On the motor of a robot's forearm-roll joint, this pulley drives a 29-tooth one through an HTD 5M belt 9 mm wide, and must bring 3,000 rpm down to about 1,850. The motor's shaft is 8 mm across and 25 long from the flange, with a 3 mm key; the belt's track begins 13 mm from the flange and is 10 mm wide, and the large pulley has no rims, so the belt must be guided here on both sides. Belt pull peaks near 60 N, the motor starts and stops with every move, and 300 a year are needed.

29 × 1,850 / 3,000 gives 18 teeth, 27.51 mm over the tips. Aluminium keeps the inertia low on a shaft that is always changing speed, and 60 N asks little of it.

Both rims can't be solid, or the tooth cutter would have no open end to come in from. So one rim, 33 mm across, is turned with the body, and the other end has a seat for a pressed ring. That seat is 21.08 mm, below the tooth roots at 23.1, so the cutter comes in freely over it.

A 20 mm hub, 7 long, points toward the motor and holds an M3 set screw opposite the keyway. The whole pulley is 20 mm long and ends 24.5 mm from the flange, just inside the shaft's end. The body is turned and reamed, and the keyway broached. The teeth are milled from the ring's end with a 3 mm end mill parallel to the axis, since a hob or disc cutter would run into the solid rim.

The model, in build123d:

```python
"""Drive pulley. z = 0 is where the teeth begin, 13 mm from the motor's flange; the hub points to -z, toward the motor."""

import functools
import math
from typing import NamedTuple
from build123d import *

UPRIGHT = Plane.XY
LEAD = 0.5
RAMP = 20
PRESS = 0.08
SCREW_PITCH = {2: 0.4, 3: 0.5, 4: 0.7, 5: 0.8, 6: 1, 8: 1.25, 10: 1.5, 12: 1.75, 18: 1}
TAP_DRILL = {2: 1.6, 3: 2.5, 4: 3.3, 5: 4.2, 6: 5, 8: 6.8, 10: 8.5, 12: 10.2}
DRILL_POINT = 140
DRIVE_TEETH = 18
BELT_PITCH = 5
BELT_CORD = 0.57
TOOTH_ROOT, TOOTH_DEEP, TOOTH_FLARE, TOOTH_TIP = 1.6, 2.2, 6, 0.5  # a gap's root radius, depth and flank angle, and the radius of its tips
PULLEY_FACE = 10
RIM_THICK = 1.5
DRIVE_RIM = 33
DRIVE_RIM_SEAT = 21
PULLEY_HUB = 20
PULLEY_HUB_LONG = 7


class Servo(NamedTuple):
    """A 220 V AC servo motor with brake and absolute encoder: flange at z = 0, shaft toward +z."""
    frame: float
    pilot: float
    circle: float
    screw: int
    screws: int
    flange: float
    shaft: float
    shaft_long: float
    key: float
    end_screw: int
    stator: float
    brake: float
    encoder: float

    @property
    def length(self):
        return self.stator + self.brake + self.encoder


SMALL = Servo(40, 30, 46, 4, 2, 5, 8, 25, 3, 3, 52, 26, 17)  # 100 W
LONG = SMALL._replace(stator=64)  # 150 W in the same frame


class Holes(NamedTuple):
    """Like holes at spots of a plane. They start at a station on its normal and run one way (1 or -1)."""
    plane: Plane
    spots: list
    at: float
    way: int
    d: float
    depth: float
    thread: int = 0
    tapped: float = 0
    sink: float = 0
    sunk: float = 0
    reamer: float = 0
    reamed: float = 0
    point: float = DRILL_POINT

    def places(self, down=0.0):
        """One for each hole, so far down it, with z pointing out."""
        return [Plane(self.plane.from_local_coords((u, v, self.at + self.way * down)), self.plane.x_dir, self.plane.z_dir * -self.way).location for u, v in self.spots]


def corners(u, v, about=(0, 0)):
    return [(about[0] + a * u, about[1] + b * v) for a, b in ((1, 1), (-1, 1), (-1, -1), (1, -1))]


def radial(angle, axis=UPRIGHT):
    """A plane whose normal points away from an axis at that angle; its spots are (0, station)."""
    out = axis.x_dir.rotate(Axis((0, 0, 0), axis.z_dir), angle)
    return Plane(axis.origin, axis.z_dir.cross(out), out)


def outline(points):
    """A sketch through corners (u, v), or (u, v, radius) if rounded."""
    with BuildSketch() as sketch:
        Polygon(*[p[:2] for p in points], align=None)
        for u, v, radius in (p for p in points if len(p) > 2):
            fillet(sketch.vertices().sort_by_distance((u, v, 0))[0], radius)
    return sketch.sketch


def oblong(wide, high, radius, at=(0, 0)):
    return outline([(*p, radius) if radius else p for p in corners(wide / 2, high / 2, at)])


def discs(d, spots=((0, 0),)):
    with BuildSketch() as sketch:
        with Locations(*spots):
            Circle(d / 2)
    return sketch.sketch


def pad(sketch, plane, start, end, taper=0.0, mode=Mode.ADD):
    """Extrudes a sketch between two stations."""
    extrude(plane.offset(start).from_local_coords(sketch), abs(end - start), dir=plane.z_dir * math.copysign(1, end - start), taper=taper, mode=mode)


def pocket(sketch, plane, start, end, taper=0.0):
    pad(sketch, plane, start, end, taper, Mode.SUBTRACT)


def spin(profile, plane=UPRIGHT, mode=Mode.ADD):
    """Revolves corners (radius, station) about the plane's normal."""
    side = Plane(plane.origin, plane.x_dir, -plane.y_dir)
    revolve(side.from_local_coords(outline(profile)), Axis(plane.origin, plane.z_dir), mode=mode)


class Turned(NamedTuple):
    """A round piece about z: its outside and its bore as (start, diameter, end, diameter, end, ...), rising."""
    outside: tuple
    inside: tuple = ()
    lead: float = LEAD
    ramp: tuple = ()  # (diameter, z, depth) of the corner that a seal passes

    def profile(self):
        """Corners (radius, z), up the outside and down the bore, with a chamfer on each outer corner."""
        def steps(row):
            return [(row[k] / 2, row[k + side]) for k in range(1, len(row), 2) for side in (-1, 1)]
        points = steps(self.outside) + steps(self.inside or (self.outside[0], 0, self.outside[-1]))[::-1]
        out = []
        for a, b, c in zip(points[-1:] + points, points, points[1:] + points[:1]):
            u, v = Vector(b) - Vector(a), Vector(c) - Vector(b)
            lead = min(self.lead, 0.4 * u.length, 0.4 * v.length) if b[0] and u.cross(v).Z > 0 else 0
            before, after = [self.ramp[2] / (math.tan(math.radians(RAMP)) if side.Y else 1) if self.ramp[:2] == (2 * b[0], b[1]) else lead for side in (u, v)]
            out += [tuple(Vector(b) - u.normalized() * before)[:2], tuple(Vector(b) + v.normalized() * after)[:2]] if before else [b]
        return out


def drill(*sets):
    bits = []
    for h in sets:
        r, above = h.d / 2, 0.5 if h.sunk else 1.5
        steps = [(h.sink / 2, above), (h.sink / 2, -h.sunk), (r, -h.sunk)] if h.sunk else [(r, above)]
        for d, deep in ((h.thread, h.tapped), (h.reamer, h.reamed)):
            steps = [(d / 2, above), (d / 2, -deep), (r, -deep)] if d else steps
        with BuildPart() as bit:
            spin([(0, above), *steps, (r, -h.depth), (0, -h.depth - r / math.tan(math.radians(h.point / 2)))])
        bits += [place * bit.part.solid() for place in h.places()]
    add(bits, mode=Mode.SUBTRACT)


def keyway_top(shaft, key):
    return shaft / 2 + 0.4 * key + 0.3


def keyway(shaft, key, start, end):
    """DIN 6885, toward +x."""
    top = keyway_top(shaft, key)
    pocket(oblong(top, key, 0, (top / 2, 0)), UPRIGHT, start, end)


def set_screw_hole(angle, z, hub, shaft, size):
    """Through a hub's wall into its bore."""
    wall = (hub - shaft) / 2
    return Holes(radial(angle), [(0, z)], hub / 2, -1, TAP_DRILL[size], wall + 1 + 3.5 * SCREW_PITCH[size], size, wall + 2 * SCREW_PITCH[size])


def tips(teeth):
    """A pulley's outside diameter."""
    return round(teeth * BELT_PITCH / math.pi - 2 * BELT_CORD, 2)


def motor_pulley(teeth, rim, seat):
    """With one rim, and a seat for the other."""
    start, end = -RIM_THICK - PULLEY_HUB_LONG, PULLEY_FACE + RIM_THICK
    return Turned((start, PULLEY_HUB, -RIM_THICK, rim, 0, tips(teeth), PULLEY_FACE, seat + PRESS, end), (start, SMALL.shaft, end), 0.3)


DRIVE_PULLEY = motor_pulley(DRIVE_TEETH, DRIVE_RIM, DRIVE_RIM_SEAT)
SMALL_PULLEY_SET = set_screw_hole(180, -RIM_THICK - PULLEY_HUB_LONG / 2, PULLEY_HUB, SMALL.shaft, 3)


@functools.cache
def pulley_section(teeth):
    """HTD 5M, with a gap on +x."""
    flare, root = math.radians(TOOTH_FLARE), tips(teeth) / 2 - TOOTH_DEEP + TOOTH_ROOT
    flank = Vector(root - TOOTH_ROOT * math.sin(flare), TOOTH_ROOT * math.cos(flare))
    mouth = flank + Vector(math.cos(flare), math.sin(flare)) * TOOTH_DEEP
    with BuildSketch() as gap:
        with BuildLine():
            ThreePointArc(flank, (root - TOOTH_ROOT, 0), (flank.X, -flank.Y))
            Polyline(flank, mouth, (mouth.X, -mouth.Y), (flank.X, -flank.Y))
        make_face()
    with BuildSketch() as sketch:
        Circle(tips(teeth) / 2)
        with PolarLocations(0, teeth):
            add(gap.sketch, mode=Mode.SUBTRACT)
        fillet([v for v in sketch.vertices() if math.hypot(v.X, v.Y) > tips(teeth) / 2 - 0.01], TOOTH_TIP)
    return sketch.sketch


def pulley(shape, teeth, key, *holes):
    with BuildPart() as part:
        spin(shape.profile())
        pocket(discs(tips(teeth) + 1) - pulley_section(teeth), UPRIGHT, 0, PULLEY_FACE)
        keyway(shape.inside[1], key, shape.outside[0], shape.outside[-1])
        drill(*holes)
    return part.part


result = pulley(DRIVE_PULLEY, DRIVE_TEETH, LONG.key, SMALL_PULLEY_SET)
```
